This is the outer half of a walking toy's hollow right leg: thigh, knee and shin. Origin is the hip axis, x forward, z up; y counts outward from the toy's mid-plane.

- Inner cover (ABS): meets it on a plane from y 25.5 at z +24 to y 32 at z -60. It has 2.3 mm holes at (4, 15), (19, 0) and (32, -16), and a hole at the ankle for a 2.2 x 9.5 mm tapping screw, seat at y 27.
- Foot: tongue from y 29.8 to 33.8 with a 5.2 mm bore at (31, -51.5). It turns ±9.5°, and must be stopped at 10.6°. The tongue is 8 mm wide and runs forward and down from the bore, 72° below the x axis; the foot is hollowed to a radius of 14.3 mm about the bore.
- Steel link in the leg, y 28.7 to 29.5; shackle to 30.3. Both hang on a pin at (-9.6, -3.7) that ends at y 31.6. The pin is fixed in the toy's body, against which the leg swings ±8.1° about the hip.
- Link spring: 4.8 mm across, centred at y 29.5, up to 18 mm from that pin, along a line at 81°.

Link, shackle, pin and spring must not wander outward. A twisted foot loads the ankle with about 23 N. Drops from 850 mm; 300,000 a year.

The leg is a skin that children see and a housing for the linkage. ABS suits both: it moulds sharp creases and cements to the cover. The wall is 1.8 mm, but the room inside is smooth, so only about 1 mm is left under the long creases, which are 0.8 mm deep. Where a 0.5 mm crease runs into one of them, near (-4, 3) and (10, 6), the two add up to about 1.2 mm and leave only about 0.6 mm. Drops from 850 mm must show that this holds; if the wall cracks there, the short creases must end 3 mm short of the long ones.

The ankle is a 5 mm spigot on a 6.8 mm boss. The boss ends at y 34 and the spigot at 29.6, so the foot's 4 mm tongue has 0.2 mm on each side. The cover's screw enters the spigot's end, which supports it from both sides. At 23 N x 2.2 mm the spigot sees about 4 MPa.

All that keeps the linkage from wandering outward stands on the outer wall and pulls straight out of the mould. Posts stop 0.2 mm short of the link and of the pin's end. A short rib lies over the shackle's neck. A longer one, 1.2 mm thick, follows the spring and keeps it from buckling outward.

Two ribs beside the foot's tongue stop it at 10.6°. Three pegs of 2.2 mm find the cover's holes.

The part in build123d (millimetres):

```python
"""Right leg, in the toy's own frame: the hip axis lies at x -10, z 80, and outward is -y."""

import math
from bisect import bisect
from itertools import accumulate
from build123d import *

def polar(centre, radius, angle):
    return centre[0] + radius * math.cos(math.radians(angle)), centre[1] + radius * math.sin(math.radians(angle))


WALL = 1.8
DRAFT = 1.0  # bosses and pegs
RIB, RIB_DRAFT = 1.2, 0.6
PLAY = 0.2  # running fits
LEAD = 0.4  # lead-in chamfers
HIP = (-10, 80)
ANKLE = {"right": (21, 28.5), "left": (-55, 23)}
ANKLE_R = {"right": 14, "left": 13}  # the ankle seam is an arc about the pivot
LEG = {"right": [(-27.6, 86.5, -13.5, 103.2, 9.5, 4, 5), (-29.2, 76, -4, 104.7, 14, 4.5, 6), (-24.6, 66, 4.6, 100, 16.5, 5, 6), (-15.5, 59.8, 12.2, 92.6, 16.8, 5.4, 6), (-5.5, 57.3, 20.2, 82, 14.6, 5.9, 5), (2, 55.8, 27.3, 72, 12, 6.3, 4), (3.9, 53.6, 30.5, 63, 11.4, 6.7, 3),
                 (3, 48.7, 27.6, 52, 10.8, 7.4, 2.6), (5.4, 40, 25.2, 41, 9, 7.8, 2.3), (6.2, 35.7, 26, 36, 8.8, 8, 2.3), (4.9, 29.8, 29, 31, 9.4, 8.8, 2.3), (6.7, 23.6, 32.5, 26.5, 9.4, 9, 2.3), (12, 18.3, 36, 21.5, 9.2, 9, 2.3), (16, 11, 39, 14, 9.2, 9, 2.3)],
       "left": [(-22, 99, 1, 100.5, 9.5, 3.8, 5), (-29, 91, 9, 94, 14, 4.3, 6), (-32, 81, 13.5, 82, 16.5, 5.2, 6), (-30, 69, 13, 66, 16.5, 6.2, 6), (-26, 58.5, 8, 52, 13, 7.2, 4), (-26.5, 53.5, 0, 42.5, 11.4, 7.7, 3), (-30.5, 50.3, -14, 38, 10.6, 8, 2.6),
                (-37.5, 48, -29, 33.5, 9.2, 8, 2.3), (-46.5, 45.6, -38.5, 31, 8.6, 8, 2.3), (-55.8, 41, -42.5, 28, 9, 8.4, 2.3), (-62.2, 31.8, -45, 24.5, 8.6, 8.4, 2.3), (-67.3, 24.4, -46.2, 20.5, 9.2, 9, 2.4), (-68, 16.5, -45.4, 15, 9.2, 9, 2.4), (-66.5, 7, -44, 7, 9.2, 9, 2.4)]}
THIGH_DOME = 4
LEG_SEAM = [(104, 25.5), (20, 32)]  # z and distance from the middle: the plane between leg and cover
LEG_FOLDS = {"right": [(1, 5, [(3, 61), (9, 66), (16, 72)]), (-0.8, 2.4, [(6, 56.5), (12.5, 62.2), (20, 68.3), (27, 73.5)]), (-0.8, 1.7, [(-9, 95), (-13, 88), (-14.5, 80), (-14.3, 72.6)]), (-0.8, 1.7, [(3, 90), (-1, 84), (-2, 72)]), (1.2, 7, [(23, 63)]), (1, 6, [(10, 49), (12, 54)]),
                       (0.9, 5, [(11, 30)]), (1, 3.6, [(23.5, 23), (24.5, 20.5)]), (0.9, 2.8, [(28.5, 27), (31, 23.5)]),
                       (-0.5, 1.4, [(-13.5, 83), (-10.8, 81.6), (-7.8, 77.8)]), (-0.5, 1.4, [(-4.5, 88), (0, 86)]), (-0.5, 1.4, [(4, 76.5), (0.2, 71)]), (-0.4, 1.3, [(25.4, 27.5), (28.4, 20.5)])],
             "left": [(1, 5, [(-20, 60), (-10, 58.5), (2, 59)]), (-0.8, 2.4, [(-25, 55), (-12, 53), (5, 54)]), (-0.8, 1.7, [(-1, 94), (-9, 91), (-17, 81)]), (-0.8, 1.7, [(4, 81), (-4, 78), (-13, 69)]), (1.2, 7, [(-5, 47)]), (1, 4.5, [(-52, 38)]), (-0.7, 3, [(-44, 38), (-28, 40)])]}
LEG_WRINKLES = [(8, 100, 3.3, -0.32)]
PILOT = 1.8
WELL_BOSS = 7.2
PEG = 2.2
PIVOT_D = 5
LINK_T = 0.8
LEG_LINK_Y = 28.7
ANCHOR = polar(HIP, 10.3, 201)
YIELD_LINE = {"right": 81, "left": 278}
WINDOW = (6.4, 17.9)
LINK_SPRING_D = 4.8
SHACKLE_Y = LEG_LINK_Y + LINK_T + 0.04
LINK_SPRING_Y = SHACKLE_Y - 0.02
CAGE = (WINDOW[0] - 2, WINDOW[1] + 2)
CAGE_Y = [LINK_SPRING_Y + s * (LINK_SPRING_D / 2 + PLAY) for s in (-1, 1)]
KEEPER_AT, KEEPER_W = 3.7, 3  # the rib over the shackle's neck, from the anchor pin
ANCHOR_PIN = (10.6, 21)
LINK_GUIDES = {side: [polar(ANCHOR, -5.4, YIELD_LINE[side]), *shin] for side, shin in (("right", [(13.6, 41), (13.2, 29)]), ("left", [(-49, 34.3)]))}  # the right leg has posts at its first two; the cover's post at the last keeps the link's eye on its pin
LEG_PEGS = {"right": [(-6, 95), (9, 80), (22, 64)], "left": [(3, 88), (-24.5, 88), (-3, 55)]}
ANKLE_CUT = {"right": [(8, 16.5), (39, 27)], "left": [(-71, 21), (-41, 17)]}
ANKLE_TONGUE = (29.8, 33.8)
ANKLE_STEM = {"right": -72, "left": -90}
STEM_W = 8
ANKLE_STOP = {"right": 10.6, "left": 9}
ANKLE_STOP_R = {"right": 10.4, "left": 7.9}
ANKLE_STOP_T = 2.4


def eased(rows, step):
    """Sections at even steps, on curves that pass through the given ones and never overshoot them."""
    gaps = [sum(math.dist(a[k:k + 3], b[k:k + 3]) for k in (0, 3, 6)) / 3 for a, b in zip(rows, rows[1:])]
    rates = [[(v - u) / h for u, v in zip(a, b)] for a, b, h in zip(rows, rows[1:], gaps)]
    slopes = [rates[0], *([2 * p * q / (p + q) if p * q > 0 else 0 for p, q in zip(a, b)] for a, b in zip(rates, rates[1:])), rates[-1]]
    run = [0, *accumulate(gaps)]
    count, out = 6 * max(round(run[-1] / step / 6), 2) + 1, []
    for i in range(count + 1):
        s = i * run[-1] / count
        k = min(bisect(run, s), len(gaps)) - 1
        t, h = (s - run[k]) / gaps[k], gaps[k]
        out.append((s, [(1 + 2 * t) * (1 - t) ** 2 * a + t * (1 - t) ** 2 * h * p + t * t * (3 - 2 * t) * b + t * t * (t - 1) * h * q
                        for a, b, p, q in zip(rows[k], rows[k + 1], slopes[k], slopes[k + 1])]))
    return out


def corners(row):
    a, b, crown = (Vector(*row[k:k + 3]) for k in (0, 3, 6))
    return a, b, crown, (a + b) / 2


def inset(rows, wall):
    """The sections of the room that lies one wall inside."""
    out = []
    for k, row in enumerate(rows):
        *points, middle = corners(row)
        before, after = corners(rows[max(k - 1, 0)]), corners(rows[min(k + 1, len(rows) - 1)])
        ahead = (points[1] - points[0]).cross(points[2] - middle).normalized()
        moved = []
        for p, q, r in zip(points, before, after):
            inward = (middle - p).normalized()
            slope = (r - q).dot(inward) / (r - q).dot(ahead)
            moved += tuple(p + inward * (wall * min(math.hypot(1, slope), 1.8)))
        out.append((*moved, *row[9:]))
    return out


def closed(rows, depth, reach):
    """The sections with a dome of that depth after the last one, or with an open end drawn out by reach."""
    *points, middle = corners(rows[-1])
    ahead = (points[1] - points[0]).cross(points[2] - middle).normalized()
    ahead *= math.copysign(1, ahead.dot(middle - corners(rows[-2])[3]))
    steps = [(f, depth * math.sqrt(1 - f * f)) for f in (0.85, 0.68, 0.5, 0.3, 0.12)] if depth else [(1, reach)] * bool(reach)
    return rows + [(*(v for p in points for v in middle + (p - middle) * f + ahead * d), rows[-1][9], rows[-1][10] * f) for f, d in steps]


def arch(half, high, n, lean, count):
    """Evenly spaced (across, up) from an edge to the crown. n: 2 is an ellipse, 6 nearly square; the side leans in by the draft."""
    draft = min(math.tan(math.radians(lean)) * high, 0.5 * half)
    turns = [k * math.pi / 160 for k in range(81)]
    fine = [((half - draft * math.sin(t) ** (2 / n)) * max(math.cos(t), 0) ** (2 / n), high * math.sin(t) ** (2 / n)) for t in turns]
    run = [0, *accumulate(math.dist(a, b) for a, b in zip(fine, fine[1:]))]
    spots = [(min(bisect(run, s := run[-1] * k / count), 80) - 1, s) for k in range(count + 1)]
    return [tuple(a + (b - a) * (s - run[i]) / (run[i + 1] - run[i]) for a, b in zip(fine[i], fine[i + 1])) for i, s in spots]


def rounded(strokes):
    """The strokes with their corners rounded off."""
    for _ in range(2):
        strokes = [(height, radius, [line[0], *(tuple(u + (v - u) * t for u, v in zip(a, b)) for a, b in zip(line, line[1:]) for t in (0.25, 0.75)), line[-1]] if len(line) > 2 else line)
                   for height, radius, line in strokes]
    return [(height, radius, line, min(line)[0] - radius, max(line)[0] + radius) for height, radius, line in strokes]


def raised(strokes, p, q):
    """How far the strokes lift the skin at that place."""
    total = 0
    for height, radius, line, start, end in strokes:
        if start < p < end:
            near = radius
            for (a, b), (c, d) in zip(line, line[1:] or line):
                t = min(max(((p - a) * (c - a) + (q - b) * (d - b)) / ((c - a) ** 2 + (d - b) ** 2 or 1), 0), 1)
                near = min(near, math.hypot(p - a - t * (c - a), q - b - t * (d - b)))
            total += height * (1 - (near / radius) ** 2) ** 1.3
    return total


def creased(wrinkles, s, round_):
    """Depth of the wrinkles at s along the body; they wander and grow shallower in places as they run round it."""
    total = 0
    for start, end, pitch, depth in wrinkles:
        phase = (s + 0.3 * pitch * math.sin(round_ / 5 + s / 7)) / pitch
        strength = 0.7 + 0.3 * math.sin(round_ / 3.5 + 2.4 * phase)
        total += depth * strength * min(max(min(s - start, end - s) / pitch, 0), 1) * (0.5 + 0.5 * math.cos(2 * math.pi * phase)) ** 1.5
    return total


def sculpted(s, row, hand, lean, count, knobs, folds, wrinkles, slides):
    """One side of a section, from the edge to the crown, with its relief. Without slides, the skin under each lump is filled out to the draft."""
    a, b, crown, middle = corners(row)
    o, across, up = tuple(middle), tuple((b - a).normalized() * hand), tuple((crown - middle).normalized())
    plain, out = arch((b - a).length / 2, (crown - middle).length, row[9], lean, count), []
    for k, (u, v) in enumerate(plain):
        (u0, v0), (u1, v1) = plain[max(k - 1, 0)], plain[k + 1] if k < count else (-plain[-2][0], plain[-2][1])
        length = math.hypot(u1 - u0, v1 - v0)
        nu, nv, round_ = (v1 - v0) / length, (u0 - u1) / length, (count - k) * length / 2
        x, y, z = (o[i] + u * across[i] + v * up[i] for i in range(3))
        lift = raised(knobs, x, abs(y))
        swell = raised(folds, x, z + lift * up[2])
        if slides:
            out.append((u + swell * min(max(3 * u / plain[0][0] - 1.3, 0), 1), v + lift))
        else:
            swell = (swell - creased(wrinkles, s, round_)) * min(k / (0.15 * count), 1)
            out.append((u + swell * nu, v + swell * nv + lift))
    for k in range(count - 1, -1, -1) if not slides else ():
        out[k] = (max(out[k][0], out[k + 1][0] + 0.035 * abs(out[k + 1][1] - out[k][1]) + 0.002), out[k][1])
    return out


def skin(rows, wall=0, domes=(0, 0), past=0, step=2.5, count=10, lean=3, knobs=(), folds=(), wrinkles=(), slides=False):
    """A smooth solid through the sections; with wall, the room inside it. domes: depths that close its two ends; past: how far its sides run on beyond
    their edges; knobs: strokes seen from above; folds: strokes seen from the side; slides: the mould has side cores, so folds may overhang."""
    if wall:
        rows = inset([row for _, row in eased(rows, 4)], wall)
    for depth in domes:
        rows = closed(rows[::-1], depth and max(depth - wall, 1), 1 if wall else 0)
    wires, knobs, folds = [], rounded(knobs), rounded(folds)
    for s, row in eased(rows, step):
        a, b, crown, middle = corners(row)
        o, across, up = tuple(middle), tuple((b - a).normalized()), tuple((crown - middle).normalized())
        near, far = (sculpted(s, row, hand, lean, count, knobs, folds, wrinkles, slides) for hand in (-1, 1))
        skirt = [(0.035 * past * k / 3, -past * k / 3) for k in (3, 2, 1)] * bool(past)
        near, far = ([(side[0][0] + du, v) for du, v in skirt] + side for side in (near, far))
        outlines = [[(-u, v) for u, v in near] + far[-2::-1]]
        if row[10]:
            near, far = (arch(side[0][0], row[10], row[9], lean, count) for side in (near, far))
            outlines.append([(u, -v) for u, v in far] + [(-u, -v) for u, v in near[-2::-1]])
        edges = []
        for outline in outlines:
            poles = [tuple(o[i] + u * across[i] + v * up[i] for i in range(3)) for u, v in outline]
            edges.append(Edge.make_bspline(poles, [0] * 3 + list(range(len(poles) - 2)) + [len(poles) - 3] * 3, 3))
        wires.append(Wire(edges if row[10] else [*edges, Edge.make_line(poles[-1], poles[0])]))
    return Solid.make_loft(wires)


def leg_seam(z):
    (z0, y0), (z1, y1) = LEG_SEAM
    return y0 + (y1 - y0) * (z - z0) / (z1 - z0)


def leg_rows(side, outer):
    """Both legs are drawn on the right; the left one is then mirrored."""
    return [(ax, -leg_seam(az), az, bx, -leg_seam(bz), bz, (ax + bx) / 2, -leg_seam((az + bz) / 2) + (-out if outer else inner), (az + bz) / 2, 2.2 if outer else n, 0)
            for ax, az, bx, bz, out, inner, n in LEG[side]]


def at(place, y=0):
    return Vector(place[0], y, place[1])


def post(root, tip, d, draft=DRAFT, lead=0):
    """A round boss, peg or core pin, d across at its tip; lead chamfers the tip."""
    way = Vector(tip) - Vector(root)
    if not draft:
        body = Solid.make_cylinder(d / 2, way.length, Plane(root, z_dir=way))
    else:
        body = Solid.make_cone(d / 2 + way.length * math.tan(math.radians(draft)), d / 2, way.length, Plane(root, z_dir=way))
    return body.chamfer(lead, None, body.edges().filter_by(GeomType.CIRCLE).sort_by(Axis(root, way))[-1:]) if lead else body


def cross(place, root, tip, d, draft=0, lead=0):
    """A post along y."""
    return post(at(place, root), at(place, tip), d, draft, lead)


def rib(xs, ys, root, tip, draft=RIB_DRAFT):
    """A drafted block along z that covers xs by ys at its tip."""
    long, wide, high = abs(xs[1] - xs[0]), abs(ys[1] - ys[0]), abs(tip - root)
    grow = high * math.tan(math.radians(draft))
    wedge = Solid.make_wedge(long + 2 * grow, high, wide + 2 * grow, grow, grow, grow + long, grow + wide)
    return Pos(sum(xs) / 2, sum(ys) / 2, root) * Rot(X=math.copysign(90, tip - root)) * Pos(-long / 2 - grow, 0, -wide / 2 - grow) * wedge


def cross_rib(xs, zs, root, tip, draft=RIB_DRAFT):
    """The same along y."""
    return Rot(X=90) * rib(xs, zs, -root, -tip, draft)


def about(middle, size):
    return middle - size / 2, middle + size / 2


def straight(places):
    return [[p] for p in places]


def side_wire(chains, y=0):
    """A closed outline in the side view: a curve through each chain of places, and a line from each chain to the next."""
    edges = []
    for chain, following in zip(chains, [*chains[1:], chains[0]]):
        points = [at(p, y) for p in chain]
        if len(points) > 1:
            edges.append(Edge.make_spline(points) if len(points) > 2 else Edge.make_line(*points))
        if chain[-1] != following[0]:
            edges.append(Edge.make_line(points[-1], at(following[0], y)))
    return Wire(edges)


def handed(part, side):
    return part if side == "right" else mirror(part, Plane.XZ)


def ankle_barrel(side, radius, flare):
    """A barrel about the ankle axis that widens or narrows from the tongue outward, for draft."""
    middle, slope = -sum(ANKLE_TONGUE) / 2, 20 * math.tan(math.radians(flare))
    outline = side_wire(straight([(0, -20), (radius + slope, -20), (radius, 0), (radius + slope, 20), (0, 20)]))
    return Pos(at(ANKLE[side], middle)) * Rot(X=90) * Rot(Z=90) * Solid.revolve(Face(outline), 360, Axis.Z)


def below_ankle(side, more=0):
    """What is cut off the end of a leg."""
    (x0, z0), (x1, z1) = ANKLE_CUT[side]
    sections = [side_wire(straight([(x0, z0 + rise + more), (x1, z1 + rise + more), (x1 + 5, 0), (x0, 0)]), y - sum(ANKLE_TONGUE) / 2) for y, rise in ((-16, 0.85), (0, 0), (16, 0.85))]
    return Solid.make_loft(sections, ruled=True) - ankle_barrel(side, ANKLE_R[side] - more, -3)


def beyond_seam(way):
    """All that lies on the inner (1) or outer (-1) side of the seam between leg and cover."""
    return Solid.extrude(Face(Wire.make_polygon([(-90, -leg_seam(z) + dy, z) for z, dy in ((-5, 0), (115, 0), (115, 30 * way), (-5, 30 * way))])), (150, 0, 0))


def ankle_stops(side, root, tip):
    """Two ribs beside the foot's tongue, just beyond its swing: a forced foot comes to lie on one of them while the link spring gives."""
    return [Pos(at(ANKLE[side])) * Rot(Y=-ANKLE_STEM[side] - way * ANKLE_STOP[side]) * cross_rib(about(ANKLE_STOP_R[side], ANKLE_STOP_T), (way * STEM_W / 2, way * 16), root, tip) for way in (-1, 1)]


def spring_rib(side, span, wide, root, tip):
    """A rib on the link spring's line; its span counts from the anchor pin."""
    return Pos(at(ANCHOR)) * Rot(Y=-YIELD_LINE[side]) * cross_rib(span, about(0, wide), root, tip)


side = "right"

(inner, outer), guide = ANKLE_TONGUE, LEG_LINK_Y + LINK_T + PLAY
with BuildPart() as room:
    add(skin(leg_rows(side, True), WALL, (THIGH_DOME, 0), 3, 1.8))
    add([cross(p, -50, -20, 3, 0.6) for p in LEG_PEGS[side]] + [cross(ANKLE[side], -50, -outer - PLAY, WELL_BOSS - 0.4, DRAFT)], mode=Mode.SUBTRACT)
    add([cross(p, -50, -tip, 2.8, RIB_DRAFT) for p, tip in zip(LINK_GUIDES[side], (guide, 32))] + ankle_stops(side, -50, -28), mode=Mode.SUBTRACT)
    add(cross(ANCHOR, -50, -sum(ANCHOR_PIN) - PLAY, 3.4, RIB_DRAFT), mode=Mode.SUBTRACT)  # keeps the anchor pin in
    add(spring_rib(side, (0, CAGE[1]), RIB, -50, -CAGE_Y[1]), mode=Mode.SUBTRACT)
    add(spring_rib(side, about(KEEPER_AT, RIB), KEEPER_W, -50, -SHACKLE_Y - LINK_T - PLAY), mode=Mode.SUBTRACT)  # keeps the shackle on that pin
with BuildPart() as shell:
    add(skin(leg_rows(side, True), 0, (THIGH_DOME, 0), 1.5, 0.8, 22, folds=LEG_FOLDS[side], wrinkles=LEG_WRINKLES))
    add([beyond_seam(1), below_ankle(side)], mode=Mode.SUBTRACT)
    add(room.part, mode=Mode.SUBTRACT)
    add([cross(p, -leg_seam(p[1]) - 2, -leg_seam(p[1]) + 2.2, PEG, 0.5, LEAD) for p in LEG_PEGS[side]])
    add(cross(ANKLE[side], -outer - 1, PLAY - inner, PIVOT_D, 0.5, LEAD))
    add(cross(LINK_GUIDES[side][1], -33, -guide, 2.2, DRAFT))
    add(cross(ANKLE[side], -28, -38, PILOT - 0.1, 0.5), mode=Mode.SUBTRACT)

result = handed(shell.part, side)
```
